For the left side of a drawing linkage we need the link between a plug-on socket and the elbow, 100,000 a year.

Datum: the shoulder's vertical axis, x outward, y rearward, z = 0 at the link's mid-height. The socket is bonded on; its round seat is 13.64 mm across and runs from x = 55.5 to 58.5, open outward, with a key projecting 0.8 mm inward at the top, which tapers from 1.6 mm wide at the inner end to 1.54 mm at the mouth.

The elbow's axis is vertical at x = 70.3, y = -47.5. There the forearm turns below the link. Its eye is 17 mm across and has an 8 mm bore from z = -2.9 to -7.0, then an 11.4 mm recess down to z = -8.5. A retaining cap with a 4 mm pin, 6 mm long, closes it from below and must not clamp the eye.

Forearm and pen load the elbow with about 10 N·mm of bending. Droop lowers the pen, so stiffness matters more than strength. The top is in view.

The socket points straight outward and the elbow lies 47.5 mm ahead of it, so the link has to turn. I let it bend through 103° on an 18.5 mm radius and run 25.5 mm straight to the elbow.

It is moulded in ABS. The section is 10 by 5.6 mm with round flanks. Two grooves underneath, only 2 mm deep, leave a rib between them: they thin the wall from 5.6 to 3.6 mm, while deeper ones would cost twisting stiffness. That is still over twice the 1.6 mm at the elbow, so it cools slowly and can sink; the first mouldings must be checked for sink marks on top. The visible top stays plain.

At the socket a 13.6 mm disc, 3 mm thick, has a notch that wedges on the key. At the elbow a 17 mm boss is cored from below to a 1.6 mm top. Inside it stands a hollow journal, 7.9 mm at its root, that ends at z = -7.0. From the link's face that is 4.2 mm, against 4.1 mm of eye, so the cap seats on the journal and the eye keeps 0.1 mm of end play.

The part in CadQuery (millimetres):

```python
"""Left upper arm."""

import math
import cadquery as cq

DRAFT = 0.6
THIN = 1.6
RIB = 1.2
LEAD_IN = 0.4
ARM_GROOVE = 2
CUP_X = 44.5
ARM_DISC_D = 13.6
DISC_T = 3
CUP_WEB = 1.2
MAGNET_T = 2.8
KEY_W = 1.6
ARM_W = 10
ARM_T = 5.6
ARM_GAP = 0.1
BEND_X, BEND_R, BEND_TURN, ARM_RUN = 58, 18.5, 103, 25.5
ELBOW_D = 17
ELBOW_CAP_T = 1.5
JOURNAL_D = 7.8
PIN_D = 4
TIGHT = 0.04


def sin(a):
    return math.sin(math.radians(a))


def cos(a):
    return math.cos(math.radians(a))


def tan(a):
    return math.tan(math.radians(a))


def polar(r, a):
    return cq.Vector(r * cos(a), r * sin(a))


ELBOW = cq.Vector(BEND_X, BEND_R) + polar(BEND_R, BEND_TURN - 90) + polar(ARM_RUN, BEND_TURN)
STACK = ARM_T + ARM_GAP
CUP_L = DISC_T + MAGNET_T + CUP_WEB
SOCKET_X = CUP_X + CUP_L
ARM_DISC_X = SOCKET_X + CUP_WEB + MAGNET_T


def turned(points):
    """A solid of revolution about z through (radius, z) points."""
    return cq.Workplane("XZ").polyline(points).close().revolve(360, (0, 0), (0, 1))


def post(d, z0, z1, draft=DRAFT, tip=0):
    """A round post, d across at z0, that narrows toward z1; tip chamfers that end."""
    r, back = d / 2 - abs(z1 - z0) * tan(draft), math.copysign(tip, z0 - z1)
    return turned([(0, z0), (d / 2, z0), *([(r + tip * tan(draft), z1 + back)] if tip else []), (r - tip, z1), (0, z1)])


def bore(d, mouth, end, lead=LEAD_IN, draft=0):
    """A hole, d across at its end, with a lead-in at its mouth."""
    r = d / 2 + abs(end - mouth) * tan(draft)
    return turned([(0, mouth), (r + lead, mouth), (r, mouth + math.copysign(lead, end - mouth)), (d / 2, end), (0, end)])


def rod_section(width, thick, deep=ARM_GROOVE):
    """An arm's section: round flanks, and two grooves with a rib between them beneath."""
    groove = (width - RIB) / 2 - 1.9
    return (
        cq.Sketch()
        .slot(width - thick, thick)
        .push([(k * (RIB + groove) / 2, (deep - thick) / 2) for k in (1, -1)])
        .trapezoid(groove, deep, 88, mode="s")
        .reset()
    )


def end_disc(d, x):
    """The disc on an arm that plugs a coupling cup; the cup's tapered key wedges into a notch on top, so that the arm cannot be set askew."""
    e = d * tan(DRAFT)
    drafted = (
        cq.Workplane("XZ")
        .polyline([(x, 0), (x + e, d), (x + DISC_T - e, d), (x + DISC_T, 0), (x + DISC_T - e, -d), (x + e, -d)])
        .close()
        .extrude(d, both=True)
    )
    notch = cq.Workplane("YZ", origin=(x, 0, d / 2)).rect(KEY_W - TIGHT, 1.8).extrude(DISC_T)
    return cq.Workplane("YZ", origin=(x, 0, 0)).circle(d / 2).extrude(DISC_T).cut(notch).intersect(drafted)


def knuckle(d, z0=-ARM_T / 2, z1=ARM_T / 2):
    """A round boss, widest at the middle of its arm, with broken edges."""
    return post(d, 0, z0, tip=0.25).union(post(d, 0, z1, tip=0.25))


side = 1

start, face = ARM_DISC_X + DISC_T / 2, -side * ARM_T / 2
section = rod_section(ARM_W, ARM_T)
elbow = cq.Vector(ELBOW.x, -side * ELBOW.y, 0)

shank = cq.Workplane("YZ", origin=(start, 0, 0)).placeSketch(section).extrude(BEND_X - start)
bend = (
    cq.Workplane("YZ", origin=(BEND_X, 0, 0))
    .placeSketch(section)
    .revolve(BEND_TURN, (-side * BEND_R, 0), (-side * BEND_R, -side))
)
run = (
    cq.Workplane(cq.Plane(elbow, polar(1, 90 - side * BEND_TURN), polar(1, -side * BEND_TURN)))
    .placeSketch(section)
    .extrude(-ARM_RUN)
)

# cored from the hidden side round a hollow journal, ARM_GAP longer than the eye; the cap seats on its end,
# which shuts the cement in, and the bore's floor and chamfer take what is spare
floor, end = side * (ARM_T / 2 - THIN), face - side * (STACK - ELBOW_CAP_T)

result = (
    end_disc(ARM_DISC_D, ARM_DISC_X)
    .union(shank)
    .union(bend)
    .union(run)
    .union(knuckle(ELBOW_D).translate(elbow))
    .cut(post(ELBOW_D - 2 * THIN, face, floor, 1).translate(elbow))
    .union(post(JOURNAL_D + 0.12, floor, end, tip=LEAD_IN).translate(elbow))
    .cut(bore(PIN_D + 0.02, end, floor, 0.5, DRAFT).translate(elbow))
)
```
